Behind a servo motor's stator tube, this IP65 housing carries the rear bearing, the encoder and the wiring space. From its front joint (75 H7 bore, O-ring, M4 screws at ±35.3 across and ±22.2 mm up, 4 mm pin at 22.2, 35.3; across counts to the right, seen from the front) it holds a 32 mm bearing from 33 to 43 mm back with a 2 mm spring washer behind it, an encoder arm on two M4 screws 29.3 mm either side of the axis at 51.5 mm, and at 85.5 mm a cover with a 68 mm pilot and M3 screws at (18.5, 35), (-36, 13.3), (-18.5, -35) and (36, -13.3). On top, 43.6 mm above the axis and centred 44 mm back, lies an 83 x 54 mm lid with M3 screws at ±37.7 and ±23 mm; winding leads rise to a socket and an earth screw below it, clear of the 16 mm shaft, the bearing brings 80 N sideways and 90 N endways, and 5,000 are needed yearly.

So many rooms in one body call for die casting, in A380. Cores from front and rear form the two rooms, a slide from above forms the wiring well, and one from below hollows the thick lower corners.

The bearing's wall stands between the rooms. From it a tube 42 mm outside and 35.6 mm inside runs forward round the shaft, so that leads laid round it cannot touch the shaft. The well is 74 x 43 mm. A 9 mm spine in its front half carries the socket's M3 thread and a faced, bare pad for the earth screw.

The joints, bearing seat, cover bore and deck are machined, with about 0.5 mm of stock or more. An O-ring groove 1.15 mm deep runs round the well, inside the lid's screws, so their threads need no seal. At the cover's mouth the round wall is about 2.6 mm thick.

CAD program (CadQuery, mm):

```python
"""Rear housing. The origin is on the shaft's axis at the front joint: x to the right seen from the front, y up, z forward.

SEAM, REAR_BEARING_AT and ENCODER_AT count from the motor's mounting face, 145 mm ahead of that joint.
"""

import math
import cadquery as cq

FLANGE_T = 7
HOUSING_L, REAR_L = 138, 85.5
SEAM = -FLANGE_T - HOUSING_L
STOCK = 0.5  # on the machined faces of die castings
LEAD_IN, ROOT_R = 0.5, 0.8
TAP_DRILL = {2.5: 2.05, 3: 2.5, 4: 3.3, 5: 4.2}
CLEAR = {2.5: 2.9, 3: 3.4, 4: 4.5}
POINT = 140  # drill point
BODY_W, BODY_FLAT, RECESS_R, EDGE_R = 80, 52.6, 6.5, 1.2
TIE_X, TIE_Y = 35.3, 22.2
TIES = [(TIE_X, TIE_Y), (-TIE_X, TIE_Y), (-TIE_X, -TIE_Y), (TIE_X, -TIE_Y)]
DOWEL_AT = (TIE_Y, TIE_X)
DOWEL_OUT = 3
DOWEL_CLEAR = 4.3
MOUTH_D = 75
PILOT_L = 5
PILOT_PLAY = 0.02
GROOVE_DEPTH = 1.15
GROOVE_W = 2
GROOVE_AT = 1.2
REAR_BEARING, REAR_BEARING_AT = (12, 32, 10, 18.4), -188  # 6201, sliding
WAVE_H = 2
RIBS = 6
RIB_T = 3
LUG_T, ROUND_D, SIDE_PAD_H, PAD_BLEND, SIDE_BLEND, REAR_DRAFT = 7.5, 74.6, 34.6, 12, 4.2, 0.5
DECK_H, DECK_MID = 43.6, -44
WALL_AT, WALL_T, BOSS_D, BOSS_END, WALL_HOLE = REAR_BEARING_AT + REAR_BEARING[2] - SEAM, 3, 40, -47.5, 22
SEAT_FLOOR = REAR_BEARING_AT - WAVE_H - SEAM
BRAKE_ROOM_D, HEAD_ROOM_D, COVER_BORE = 66, 69.2, 68
GUARD_D, GUARD_BORE, GUARD_END, GUARD_DRAFT = 42, 35.6, -2, 0.7  # a tube round the shaft keeps the leads off it
WELL_L, WELL_W, WELL_R, SILL_H = 74, 43, 9.5, 31
SPINE_W, SPINE_H, SPINE_END, SOCKET_SCREW_AT = 9, 38, -45, -41
EARTH_AT, EARTH_PAD_D, EARTH_H = -30, 8.4, 38.5  # the earth lug's pad is faced and left bare
LID_RING = (WELL_L + 4, WELL_W + 4, WELL_R + 2)  # the middle of the O-ring's groove in the deck
ARM_PAD_W, ARM_PAD_IN, ARM_SCREW_X, ARM_THREAD, ARM_DRILL = 8, 25.5, 29.3, 8.6, 9.7
PAD_CORE_D, PAD_CORE_L = 5.4, 6.5
CORED_AT, CORED_X, CORED_L, CORED_W, CORED_FLOOR = -43.5, 18.5, 70, 9.6, 36.5  # pockets in the underside
CORE_PIN_AT, CORE_PIN_D, CORE_PIN_L = (22, 30.5), 3, 8  # cores out the boss of the cover's top screw, outside the seal
LEAD_PIN_D, LEAD_PIN_L = 3.2, 4.3  # cores out the two corners under the deck, and leads the dowel's drill in one of them
M3_THREAD, M3_DRILL, THROUGH_THREAD, THROUGH_DRILL = 7, 8, 8.4, 9.3
COVER_SCREWS = [(18.5, 35), (-36, 13.3), (-18.5, -35), (36, -13.3)]
THROUGH_SCREW = COVER_SCREWS[2]  # its hole runs out into a pocket of the underside, outside the seal
LID_L = 83
LID_R = 3.5
LID_SCREWS = [(i * 37.7, j * 23) for i in (1, -1) for j in (i, -i)]
ENCODER_AT = -198
ARM_T = 0.5
ARM_LIFT = 1  # the arm stands on two bosses, so that it gives both ways along the shaft
ARM_PAD_AT = ENCODER_AT + ARM_LIFT + ARM_T - SEAM
ARM_FEET = [(ARM_SCREW_X, 0), (-ARM_SCREW_X, 0)]


def tan(degrees):
    return math.tan(math.radians(degrees))


def turned(points):
    """A solid of revolution about the shaft's axis. Its outline runs through (radius, z) or (radius, z, corner radius)."""
    outline = cq.Sketch().face(cq.Wire.makePolygon([cq.Vector(*p[:2]) for p in points], close=True))
    for p in points:
        if len(p) > 2:
            outline = outline.vertices(cq.selectors.NearestToPointSelector(p[:2])).fillet(p[2]).reset()
    return cq.Workplane("XZ").placeSketch(outline).revolve(360, (0, 0, 0), (0, 1, 0))


def rounded_rectangle(length, width, radius):
    return cq.Sketch().rect(length, width).vertices().fillet(radius).reset()


def slab(plane, length, width, radius, height):
    """A straight block with rounded corners, standing on that plane."""
    return cq.Workplane(plane).placeSketch(rounded_rectangle(length, width, radius)).extrude(height)


def drafted(plane, outline, height, draft):
    """A solid from the outline on that plane, narrowed by the draft towards its far end."""
    (face,) = outline
    foot = face.outerWire()
    end = foot.offset2D(-abs(height) * tan(draft), "intersection")[0].moved(cq.Location((0, 0, height)))
    return cq.Workplane(obj=cq.Solid.makeLoft([foot, end]).moved(cq.Location(plane)))


def within(x, y):
    """Selects the corners of an outline that lie within x and y of its origin."""
    return cq.selectors.BoxSelector((-x, -y, -1), (x, y, 1))


def blind_hole(d, depth, thread=0, thread_depth=0):
    """What a drill, and a tap after it, take out below z = 0."""
    mouth = [(thread / 2, 0), (thread / 2, -thread_depth), (d / 2, -thread_depth)] if thread else [(d / 2, 0)]
    return turned([(0, 0), *mouth, (d / 2, -depth), (0, -depth - d / 2 / tan(POINT / 2))])


def tapped_hole(d, thread_depth, drill_depth):
    return blind_hole(TAP_DRILL[d], drill_depth, d, thread_depth)


def pilot_line(bore, root, way, play=PILOT_PLAY):
    """A pilot for that bore with its lead-in, from its tip to its root."""
    r = (bore - play) / 2
    return [(r - LEAD_IN, root + way * PILOT_L), (r, root + way * (PILOT_L - LEAD_IN)), (r, root)]


def cast_spigot(d, root, height):
    """A spigot as cast, from its tip to under its root."""
    r, way = d / 2 + STOCK, math.copysign(1, height)
    return [(r - 0.02 * abs(height), root + height), (r + 0.02 * abs(height), root, ROOT_R), (r + 1.2, root), (r + 1.2, root - way * STOCK)]


def ring_groove(bore, root, way):
    floor, a, b = bore / 2 - GROOVE_DEPTH, root + way * GROOVE_AT, root + way * (GROOVE_AT + GROOVE_W)
    return turned([(floor, a), (bore / 2, a), (bore / 2, b), (floor, b)])


def body_outline():
    """The stator housing's section: a square with a recess at each corner that clears the mounting bolts."""
    return (
        cq.Sketch()
        .rect(BODY_W, BODY_FLAT)
        .rect(BODY_FLAT, BODY_W)
        .clean()
        .vertices(">X or <X or >Y or <Y").fillet(EDGE_R).reset()
        .vertices(within(BODY_FLAT / 2 + 1, BODY_FLAT / 2 + 1)).fillet(RECESS_R).reset()
    )


def padded_outline(top):
    """The rear housing's section: a round with a pad on each side."""
    half, r = BODY_W / 2, ROUND_D / 2
    return (
        cq.Sketch()
        .circle(r)
        .rect(2 * half, SIDE_PAD_H)
        .push([(0, (top - half) / 2)]).rect(BODY_FLAT, top + half).reset()
        .clean()
        .vertices(">X or <X or >Y or <Y").fillet(EDGE_R + 0.8).reset()
        .vertices(within(BODY_FLAT / 2 + 1, BODY_FLAT / 2 + 1)).fillet(PAD_BLEND).reset()
        .vertices(within(r, SIDE_PAD_H / 2 + 1)).fillet(SIDE_BLEND).reset()
    )


def deck(height, at=DECK_MID, across=0):
    """A level plane in the rear housing, by default under the middle of the lid."""
    return cq.Plane(origin=(across, height, at), xDir=(0, 0, 1), normal=(0, 1, 0))


REAR_SEAT_LINE = [(REAR_BEARING[1] / 2 + LEAD_IN, WALL_AT), (REAR_BEARING[1] / 2, WALL_AT - LEAD_IN), (REAR_BEARING[1] / 2, SEAT_FLOOR), (WALL_HOLE / 2, SEAT_FLOOR)]
COVER_SEAT_LINE = [(COVER_BORE / 2 + 0.35, -REAR_L), (COVER_BORE / 2, 1 - REAR_L), (COVER_BORE / 2, ARM_PAD_AT), (ARM_PAD_IN - 2, ARM_PAD_AT)]
CAST_DECK_H = DECK_H + STOCK + 0.6


def brake_room():
    """The core from the front: room for the winding's head and its leads, the guard tube, and the bearing's seat."""
    seat, outer, inner = REAR_BEARING[1] / 2 - STOCK, GUARD_D / 2, GUARD_BORE / 2
    guard = [(outer, WALL_AT, 1), (outer - GUARD_DRAFT, GUARD_END, ROOT_R), (inner + GUARD_DRAFT, GUARD_END, ROOT_R), (inner, WALL_AT, ROOT_R)]
    room = turned([(0, PILOT_L + STOCK), (HEAD_ROOM_D / 2, PILOT_L + STOCK), (BRAKE_ROOM_D / 2, 0), (BRAKE_ROOM_D / 2 - 0.8, WALL_AT, 1), *guard, (seat, WALL_AT), (seat - 0.55, SEAT_FLOOR + STOCK, 1),
                   (WALL_HOLE / 2, SEAT_FLOOR + STOCK), (WALL_HOLE / 2 - 0.2, BOSS_END), (0, BOSS_END)])
    core = cq.Solid.makeCone(PAD_CORE_D / 2 - 0.5, PAD_CORE_D / 2, PAD_CORE_L + 2)
    for at in ARM_FEET:  # cores out the root of each pad for the torque arm
        room = room.union(core.moved(cq.Location((*at, WALL_AT - PAD_CORE_L))))
    return room


def corner_pockets():
    """The slide from below, which cores out the two lower corners."""
    pocket = (
        drafted(deck(-BODY_W / 2, CORED_AT, CORED_X), rounded_rectangle(CORED_L, CORED_W, 2.5), 16, 3)
        .cut(cq.Workplane().cylinder(2 * REAR_L, CORED_FLOOR))
    )
    pocket = pocket.edges().filter(lambda e: e.BoundingBox().ymin > 1 - BODY_W / 2).fillet(ROOT_R)
    return pocket.mirror("YZ", union=True)


def encoder_room():
    """The core from the rear, less the bearing's boss, its ribs and the pads for the torque arm."""
    floor, mouth = WALL_AT - WALL_T, COVER_BORE / 2 - STOCK
    room = turned([(0, -REAR_L - STOCK), (mouth, -REAR_L - STOCK), (mouth - 1.1, floor, 1), (BOSS_D / 2 + 0.5, floor, 1.5), (BOSS_D / 2, BOSS_END, 1), (0, BOSS_END)])
    rib = drafted(cq.Plane(origin=(27, 0, floor)), cq.Sketch().rect(16, RIB_T + 0.5), -6, 3)
    for i in range(RIBS):
        room = room.cut(rib.rotate((0, 0, 0), (0, 0, 1), i * 360 / RIBS))
    pad = drafted(cq.Plane(origin=(ARM_PAD_IN + 7.5, 0, floor)), rounded_rectangle(16, ARM_PAD_W + 1, 3.6), ARM_PAD_AT - STOCK - floor, 1.7)
    room = room.cut(pad).cut(pad.rotate((0, 0, 0), (0, 0, 1), 180))
    room = room.edges().filter(lambda e: e.geomType() == "LINE" and abs(e.Center().z - floor) < 0.01).fillet(ROOT_R)
    lead = cq.Solid.makeCone(CORE_PIN_D / 2 + 0.1, CORE_PIN_D / 2 - 0.25, CORE_PIN_L)
    for at in ARM_FEET:  # cored leads for the pads' threads
        room = room.union(lead.moved(cq.Location((*at, ARM_PAD_AT - STOCK))))
    return room


def terminal_well():
    """The slide from above: the well under the lid, open to the winding and to the encoder on both sides of a spine."""
    well = drafted(deck(CAST_DECK_H), rounded_rectangle(WELL_L, WELL_W, WELL_R), SPINE_H - CAST_DECK_H, 2)
    end = SPINE_END - DECK_MID
    windows = (
        rounded_rectangle(WELL_L - 1, WELL_W - 1, WELL_R - 0.5)
        .push([(end + WELL_L / 2, 0)]).rect(WELL_L, SPINE_W, mode="s").reset()
        .vertices(cq.selectors.BoxSelector((end - 1, -SPINE_W, -1), (end + 1, SPINE_W, 1))).fillet(3).reset()
        .vertices(cq.selectors.BoxSelector((WELL_L / 2 - 1, -SPINE_W, -1), (WELL_L / 2, SPINE_W, 1))).fillet(2.5).reset()
        # leaves a boss for the cover's top screw
        .push([(-WELL_L / 2, WELL_W / 2)]).rect(13, 14, mode="s").reset()
        .vertices(cq.selectors.NearestToPointSelector((13 / 2 - WELL_L / 2, WELL_W / 2 - 14 / 2))).fillet(3).reset()
    )
    well = well.union(drafted(deck(SPINE_H), windows, -16, 2))
    # The bearing's wall stays as a sill
    middle, top, foot = WALL_AT - WALL_T / 2, (WALL_T + 1) / 2, (WALL_T + 1) / 2 + 10 * tan(2)
    sill = (
        cq.Workplane("YZ")
        .polyline([(SILL_H, middle - top), (SILL_H, middle + top), (SILL_H - 10, middle + foot), (SILL_H - 10, middle - foot)])
        .close()
        .extrude(WELL_W / 2, both=True)
    )
    earth_pad = cq.Solid.makeCone(EARTH_PAD_D / 2, EARTH_PAD_D / 2 - 0.2, EARTH_H + STOCK - SPINE_H)
    return well.cut(sill).cut(earth_pad.moved(cq.Location(deck(SPINE_H, EARTH_AT))))


def rear_casting():
    nose = DECK_MID + LID_L / 2
    casting = (
        drafted(cq.Plane(origin=(0, 0, -LUG_T)), padded_outline(CAST_DECK_H), LUG_T - REAR_L - STOCK, REAR_DRAFT)
        .union(cq.Workplane(origin=(0, 0, -LUG_T)).placeSketch(body_outline()).extrude(LUG_T + STOCK, taper=1))
        .union(
            cq.Workplane(origin=(0, CAST_DECK_H - 6, -LUG_T))
            .placeSketch(rounded_rectangle(BODY_FLAT, 12, EDGE_R + 0.8))
            .extrude(nose + LUG_T, taper=1)
        )
    )
    # the deck's corners follow the lid's
    casting = casting.cut(
        cq.Workplane(deck(BODY_W / 2))
        .rect(LID_L + 4, BODY_FLAT + 2)
        .extrude(6)
        .cut(slab(deck(BODY_W / 2), LID_L + 2 * STOCK, BODY_FLAT + 0.4, LID_R + 0.5, 6))
    )
    casting = casting.union(turned([(0, PILOT_L + STOCK), *cast_spigot(MOUTH_D, STOCK, PILOT_L), (0, 0)]))
    core_pin = cq.Solid.makeCone(CORE_PIN_D / 2 + 0.2, CORE_PIN_D / 2 - 0.2, CORE_PIN_L)
    casting = casting.cut(core_pin.moved(cq.Location((*CORE_PIN_AT, -REAR_L - STOCK))))
    lead_pin = cq.Solid.makeCone(LEAD_PIN_D / 2, LEAD_PIN_D / 2 + 0.3, LEAD_PIN_L)
    for x in (DOWEL_AT[0], -DOWEL_AT[0]):
        casting = casting.cut(lead_pin.moved(cq.Location((x, DOWEL_AT[1], STOCK - LEAD_PIN_L))))
    for room in (brake_room(), encoder_room(), terminal_well(), corner_pockets()):
        casting = casting.cut(room)
    return casting


housing = (
    rear_casting()
    .cut(turned([(30, PILOT_L), *pilot_line(MOUTH_D, 0, 1), (BODY_W, 0), (BODY_W, PILOT_L + 2), (30, PILOT_L + 2)]))
    .cut(ring_groove(MOUTH_D, 0, 1))
    .cut(turned([(0, WALL_AT), *REAR_SEAT_LINE, (0, SEAT_FLOOR)]))
    .cut(turned([(0, -REAR_L - 2), (BODY_W, -REAR_L - 2), (BODY_W, -REAR_L), *COVER_SEAT_LINE, (0, COVER_SEAT_LINE[-1][1])]))
    .cut(cq.Workplane(deck(DECK_H)).box(LID_L + 4, BODY_W, 4, centered=(True, True, False)))
)
lid_hole = tapped_hole(3, M3_THREAD, M3_DRILL).rotate((0, 0, 0), (1, 0, 0), -90)
for along, across in LID_SCREWS:
    housing = housing.cut(lid_hole.translate((across, DECK_H, DECK_MID + along)))
length, width, radius = LID_RING
housing = housing.cut(
    slab(deck(DECK_H), length + GROOVE_W, width + GROOVE_W, radius + GROOVE_W / 2, -GROOVE_DEPTH)
    .cut(slab(deck(DECK_H), length - GROOVE_W, width - GROOVE_W, radius - GROOVE_W / 2, -GROOVE_DEPTH))
)
# On the spine: the earth lug's pad and thread, and the thread for the winding's socket
housing = (
    housing
    .cut(cq.Workplane(deck(EARTH_H, EARTH_AT)).circle(EARTH_PAD_D / 2).extrude(1))
    .cut(cq.Workplane(deck(EARTH_H, EARTH_AT)).circle(4 / 2).extrude(-9))
    .cut(cq.Workplane(deck(EARTH_H, SOCKET_SCREW_AT)).circle(3 / 2).extrude(-9))
)
housing = housing.cut(cq.Workplane().pushPoints(TIES).circle(CLEAR[4] / 2).extrude(-LUG_T - 0.1))
housing = housing.cut(blind_hole(DOWEL_CLEAR, DOWEL_OUT + 1).translate((*DOWEL_AT, 0)))
for at in COVER_SCREWS:
    hole = tapped_hole(3, THROUGH_THREAD, THROUGH_DRILL) if at == THROUGH_SCREW else tapped_hole(3, M3_THREAD, M3_DRILL)
    housing = housing.cut(hole.rotate((0, 0, 0), (1, 0, 0), 180).translate((*at, -REAR_L)))
# Threads for the torque arm's screws
arm_hole = tapped_hole(4, ARM_THREAD, ARM_DRILL).rotate((0, 0, 0), (1, 0, 0), 180)
for at in ARM_FEET:
    housing = housing.cut(arm_hole.translate((*at, ARM_PAD_AT)))

result = housing
```
